This is the last gear of a toy robot's drive, and it carries the road wheel. Heights run along its axis from the robot's middle plane.

The driving pinion is nylon, with 10 teeth of module 0.5, 20°, shifted out by 0.4 module. It lies 12.5 mm away, from 22.8 to 28.4. A 20.6 mm gear on the pinion's axis sweeps past from 19.6 to 22.8.

The case is open from 15.0 to 28.7. It offers two bearings: a 3.65 mm bore from 13.5 to 15.0, and a sleeve whose bore runs from 28.7 to 40.0 and narrows outward from 7.28 to 7.04 mm.

The wheel's hub, from 45 to 50, has a 6.62 mm bore with flats 5.52 apart. Beyond it comes a 2 mm web with a 3 mm hole. The wheel must not come off.

Loads are 24 mN m at 133 rpm, up to 75 mN m when the wheel is held back, and 50 N across the tyre at 51 when a child leans on the toy. 100,000 a year, greased.

Gear and shaft are one acetal moulding, so no joint has to pass the torque. Acetal also runs well against the nylon pinion. The 12.5 mm distance asks for 40 teeth, shifted in by 0.4 module, and I make them 3.4 mm wide.

The neighbouring gear leaves a radius of only 2.2 mm, so the inner stub is thin: 3.4 mm at its end, 3.6 at the gear. The outer shaft does the work. It tapers from 7.2 to 6.85 mm, which draws from the mould and follows the sleeve with 0.1 mm of play.

50 N acts 11 mm beyond the sleeve's bore: 550 N mm on a 6.9 mm shaft is 17 MPa. A 9 mm collar beside the teeth takes end thrust.

The play is that small to spare the stub, which meets its bore first when the wheel tilts the shaft. With 0.25 mm of play the shaft would pivot on the sleeve's outer mouth, and the stub would hold it against tilting almost alone. Over the 25 mm between the two bearings it would take up to 550 / 25 = 22 N, 9.8 mm from the gear: 216 N mm on 3.63 mm is 46 MPa in a sharp corner, where I would allow acetal 30. With 0.1 mm the sleeve takes the load and the stub stays under 10 MPa: it still touches first, but bends only 0.06 mm before the shaft meets the sleeve's inner mouth. That takes 4 N, and 39 N mm at the gear is 8 MPa.

The end has two flats 5.4 mm apart that turn the wheel. A 2.1 mm pilot runs up the shaft from its end, for a tapping screw that clamps the wheel's web.

CAD program (CadQuery, mm):

```python
"""Output gear. Moulded with its shaft, whose two flats drive the wheel."""

import math
import cadquery as cq

PIN_DRAFT = 0.6
PILOT_D = 2.1
MODULE = 0.5
SHIFT = 0.4
BACKLASH = 0.1
STAGES = [(10, 40), (10, 40), (10, 30)]  # pinion and wheel, from the road wheel back to the motor
GEARS_FROM = 15.3
GEARS_TO = 28.7
SHAFT_D, STUB_D, SHAFT_FLATS = 7, 3.5, 5.4
SHAFT_END, FLATS_FROM, END_PLAY = 50, 44.5, 0.3
OUTPUT_FACES = (24.8, 28.2)


def tan(degrees):
    return math.tan(math.radians(degrees))


def teeth(plane, count, pinion):
    """An involute outline of 20 degrees. A pinion is shifted out and has a tooth on x; its wheel is shifted in and has a gap there."""
    shift, angle = SHIFT if pinion else -SHIFT, math.radians(20)
    pitch = MODULE * count / 2
    base, root, tip = pitch * math.cos(angle), pitch + MODULE * (shift - 1.25), pitch + MODULE * (shift + (0.85 if pinion else 1))
    involute = lambda a: math.tan(a) - a
    half = lambda r: (MODULE * (math.pi / 2 + 2 * shift * math.tan(angle)) - BACKLASH / 2) / (2 * pitch) + involute(angle) - involute(math.acos(min(base / r, 1)))
    start = max(base, root)
    middle = start + 0.4 * (tip - start)

    def at(r, way, k):
        turn = (k + 0.5 * (not pinion)) * 2 * math.pi / count + way * half(r)
        return r * math.cos(turn), r * math.sin(turn)

    wheel = plane.moveTo(*at(root, -1, 0))
    for k in range(count):
        if k:
            wheel = wheel.lineTo(*at(root, -1, k))
        if root < start:
            wheel = wheel.lineTo(*at(start, -1, k))
        wheel = (
            wheel.threePointArc(at(middle, -1, k), at(tip, -1, k))
            .lineTo(*at(tip, 1, k))
            .threePointArc(at(middle, 1, k), at(start, 1, k))
        )
        if root < start:
            wheel = wheel.lineTo(*at(root, 1, k))
    return wheel.close()


STUB_END = GEARS_FROM - 1.8
STUB_FROM = STUB_END + END_PLAY / 2
COLLAR_END = GEARS_TO - END_PLAY / 2

wheel = teeth(cq.Workplane("XY", origin=(0, 0, OUTPUT_FACES[0])), STAGES[0][1], False).extrude(OUTPUT_FACES[1] - OUTPUT_FACES[0])

# 0.1 thinner than the sleeve's bore all along, so that the sleeve takes the wheel's load and spares the stub
stub_r, shaft_r, collar_r = (STUB_D - 0.1) / 2, (SHAFT_D - 0.15) / 2, (SHAFT_D + 2) / 2
shaft = (
    cq.Workplane("XZ")
    .polyline([
        (0, STUB_FROM),
        (stub_r, STUB_FROM),
        (stub_r + (OUTPUT_FACES[0] - STUB_FROM) * tan(PIN_DRAFT), OUTPUT_FACES[0]),
        (collar_r, OUTPUT_FACES[0]),
        (collar_r, COLLAR_END),
        (shaft_r + (FLATS_FROM - COLLAR_END) * tan(PIN_DRAFT), COLLAR_END),
        (shaft_r, FLATS_FROM),
        (0, FLATS_FROM),
    ])
    .close()
    .revolve(360, (0, 0), (0, 1))
)

flats_plane = cq.Workplane("XY", origin=(0, 0, FLATS_FROM))
flats = (
    flats_plane.circle((SHAFT_D - 0.5) / 2)
    .extrude(SHAFT_END - FLATS_FROM, taper=PIN_DRAFT)
    .intersect(flats_plane.rect(SHAFT_FLATS, 2 * SHAFT_D).extrude(SHAFT_END - FLATS_FROM, taper=PIN_DRAFT))
)

# The hole that a tapping screw cuts its thread in, with a lead-in.
pilot_r, pilot_floor = PILOT_D / 2, OUTPUT_FACES[1] + 0.4
pilot = (
    cq.Workplane("XZ")
    .polyline([
        (0, SHAFT_END + 1),
        (pilot_r + 0.3, SHAFT_END + 1),
        (pilot_r + 0.3, SHAFT_END),
        (pilot_r, SHAFT_END - 0.3),
        (pilot_r - (SHAFT_END - pilot_floor) * tan(PIN_DRAFT), pilot_floor),
        (0, pilot_floor),
    ])
    .close()
    .revolve(360, (0, 0), (0, 1))
)

result = wheel.union(shaft).union(flats).cut(pilot)
```
